A vertical slide on an oil dispensing head is open in front. Its rail and belt need a cover that the carriage can travel past. Depths are from the seats on the two end caps.

- The caps are 8 mm thick and 298 mm apart over their outer faces. Each has two M3 threads in the middle of its thickness, 15 mm either side of the centreline.
- The carriage's back runs 2 mm behind the seats, and the buffers on its two ends run 1 mm behind them. Its two wings pass beside the cover, 81 mm apart.
- The tool plate runs 6 mm in front of the seats, over all but the top 40 mm.
- A hand may press on the middle with 20 N; the cover must not touch the carriage.
- Oil drips and wiping are normal, and the front is in plain view.
- Yearly need: 600.

Stiffness sets the thickness here. The strip is free over 282 mm between the caps. At 78 x 3 mm it has I = 176 mm⁴, and 20 N in the middle bend it by 20 x 282³ / (48 x 69,000 x 176) = 0.8 mm. That clears the carriage's back by 1.2 mm, but its buffers by only 0.2 mm, so the sawn strip may bow inward by no more than 0.2 mm over its length. At 2 mm thick it would bend 2.6 mm and touch.

A width of 78 leaves 1.5 mm to each wing. In front, 3 mm remain to the tool plate, enough for low button heads.

I choose an extruded strip of 6063, clear anodised. The section brings its own rounded front edges, 2 mm in radius, where hands and cloths pass. The shop then saws it to 298 mm, drills four 3.4 mm holes, 4 mm from the ends, and checks the bow, since extruders commonly allow 0.3 mm in 300 mm. With the strip stood on its long edge and a straightedge along its front, a 0.2 mm feeler must not pass at the middle; a strip that lets it pass is straightened or scrapped.

The model, in FreeCAD:

```python
"""Z cover. The seats on the end caps lie at z = 26, and z points to the front; x runs down the slide."""

import FreeCAD as App
import Part
from FreeCAD import Vector

CLEARANCE = {3: 3.4, 4: 4.5, 5: 5.5, 6: 6.6}
COVER_SCREW_B = 15
COVER_W, COVER_T, COVER_C = 78, 3, 26
Z_ENDS = (-151, 131)
Z_CAP_T = 8
UP = Vector(0, 0, 1)


def drill(shape, d, spots, way, depth):
    return shape.cut([Part.makeCylinder(d / 2, depth, spot, way) for spot in spots])


ends = (Z_ENDS[0] - Z_CAP_T, Z_ENDS[1] + Z_CAP_T)
inset = Z_CAP_T / 2

strip = Part.makeBox(ends[1] - ends[0], COVER_W, COVER_T, Vector(ends[0], -COVER_W / 2, COVER_C))
long_top_edges = [
    e for e in strip.Edges
    if e.CenterOfMass.z > COVER_C + COVER_T - 0.01 and abs(e.CenterOfMass.y) > COVER_W / 2 - 0.01
]
strip = strip.makeFillet(2, long_top_edges)
spots = [Vector(a, s * COVER_SCREW_B, COVER_C) for a in (ends[0] + inset, ends[1] - inset) for s in (-1, 1)]
strip = drill(strip, CLEARANCE[3], spots, UP, COVER_T)

result = strip
Part.show(result)
```
